In the sole of a therapy sandal, an air pocket of thin PVC film lifts a patient's midfoot. This piece keeps the pocket's top flat.

- It lies in a well in the film, whose flat floor measures 56.5 x 38.5 mm with corners of about 13 mm radius. The film is 0.5 mm thick, and rolls up and down round the piece at every step.
- Air at 49 kPa pushes from below with up to 123 N. The foot may press on the middle only.
- Lift: 12 mm, 26 times a minute.
- Piece and foam pad share 8 mm of height, of which the pad needs at least 4.
- 120 a year.

The film gives the outline: 56 x 38 mm with 13 mm corners drops into the well with about 0.25 mm of play a side. What remains to choose is stiffness in little height.

ABS sheet cements well to film and foam. For the worst case I take the foot on the middle line and the air spread evenly. Each half then bends under 61 N at 14 mm, or 0.86 N m, which gives 15 MPa at 3 mm thickness. The ends bend up by about 0.9 mm, which the pad hides. At 1.5 mm it would be eight times as much, and the pocket would bulge like a pillow. Three millimetres also leaves 5 for the pad.

The blanks are laser-cut and then tumbled, because a sharp edge would wear through the rolling film.

CAD program (FreeCAD, mm):

```python
"""Midfoot piston."""

import FreeCAD as App
import Part
from FreeCAD import Vector

PISTON_T = 3
CHAMBERS = {"heel": (85, 62, 54, 20), "midfoot": (20, 62, 44, 16), "ball": (-45, 88, 43, 18), "toe": (-98, 72, 31, 15)}  # along, wide, long, corner
FOLD_HALF = 3

name = "midfoot"
thickness = PISTON_T

_, wide, long, corner = CHAMBERS[name]
wide -= 2 * FOLD_HALF
long -= 2 * FOLD_HALF
corner -= FOLD_HALF

layer = Part.makeBox(wide, long, thickness, Vector(-wide / 2, -long / 2, 0))
upright = [e for e in layer.Edges if e.BoundBox.ZLength > thickness / 2]
layer = layer.makeFillet(corner, upright)

result = layer
Part.show(result)
```
